This is the body of a bleed regulator on a bench pump, used once for vacuum and once for pressure, so 20,000 are made a year. Heights count from the top of the aluminium tower that it screws into with a spanner, through a 1/8 NPT thread in a 6.5 mm roof. Either a slender needle or a 4 mm ball closes a sharp 3.2 mm seat at 4 mm height; the ball lifts at 4.4 bar, by up to 1 mm, and the air passes between the seat and the room at the side. The stem above has an M6 × 0.75 thread that starts at 10.5 mm when closed, and the pressure stem stops on the body's top face at 20 mm. Round the top stands a spring of 10.4 mm inside and 12.6 mm outside diameter, which rests at 15 mm and presses down with 21 N.

Seat, stem thread and pipe thread must share one axis, so the sleeve is turned, from 12.7 mm hexagon bar that leaves the spanner flats ready made. Free-cutting brass takes the fine thread cleanly, and nickel plating protects it.

Nothing after the 3.2 mm seat may throttle a blocked outlet. The seat has 8.0 mm² of area. A 5.3 mm bore leaves π/4 × (5.3² - 4²) = 9.5 mm² round the ball, and a 2.5 mm hole drilled right across gives two vents with 9.8 mm² together. The vents lie at 8.4 mm, below the closed stem's thread, and come out through two flats.

A taper thread tightens at a depth that varies from piece to piece. The thread therefore goes on for 3.5 mm above the tower, and the hexagon starts only at 6.5 mm, so it cannot touch down first. At the top, a 9.5 mm spigot centres the spring on a shoulder and leaves 1.75 mm of wall outside the M6 thread.

The model, in OpenSCAD:

```openscad
// Regulator sleeve.

$fn = 96;

// Threads: major diameter, pitch, tap drill
M6_FINE = [6, 0.75, 5.3];
NPT_8 = [10.24, 0.941, 9];
NPT_TAPER = 1 / 16;
PIPE_TIP = 10;
STEM_TAP = [M6_FINE, 10.5];
NIPPLE = -6.5;
HEX_Z = [6.5, 13];
HEX_AF = 12.7;
SPRING_Z = 15;
SLEEVE_TOP = 20;
PIPE_END = 3.5;
PIPE_NECK = 8.8;
SEAT_Z = 4;
SEAT_D = 3.2;
VENT_Z = 8.4;
VENT_D = 2.5;
SPIGOT_D = 9.5;
eps = 0.01;

PIPE = [
    [PIPE_TIP / 2 - 0.8, NIPPLE],
    [PIPE_TIP / 2 + 0.4 * NPT_TAPER, NIPPLE + 0.8],
    [NPT_8[0] / 2, NIPPLE + (NPT_8[0] - PIPE_TIP) / NPT_TAPER],
    [NPT_8[0] / 2, PIPE_END]
];

r = PIPE_NECK / 2;
bore = M6_FINE[2] / 2;

// The solid that an outline of [radius, z] sweeps round z.
module turned(points) {
    rotate_extrude()
        polygon(points);
}

module body() {
    turned(concat([[0, NIPPLE]], PIPE, [
        [r, PIPE_END],
        [r, HEX_Z[1]],
        [HEX_AF / 2 - 0.1, HEX_Z[1]],
        [HEX_AF / 2 - 0.1, SPRING_Z],
        [SPIGOT_D / 2, SPRING_Z],
        [SPIGOT_D / 2, SLEEVE_TOP],
        [0, SLEEVE_TOP]
    ]));
    translate([0, 0, HEX_Z[0]])
        cylinder(r = HEX_AF / 2 / cos(30), h = HEX_Z[1] - HEX_Z[0], $fn = 6);
}

difference() {
    body();

    // Seat
    translate([0, 0, NIPPLE - eps])
        cylinder(d = SEAT_D, h = SLEEVE_TOP - NIPPLE + 2 * eps);

    // Stem bore and its thread
    translate([0, 0, SEAT_Z])
        cylinder(r = bore, h = SLEEVE_TOP - SEAT_Z + eps);
    translate([0, 0, SLEEVE_TOP - STEM_TAP[1]])
        cylinder(d = M6_FINE[0], h = STEM_TAP[1] + eps);

    // Vent
    translate([0, 0, VENT_Z])
        rotate([90, 0, 0])
            cylinder(d = VENT_D, h = HEX_AF + 2, center = true);
}
```
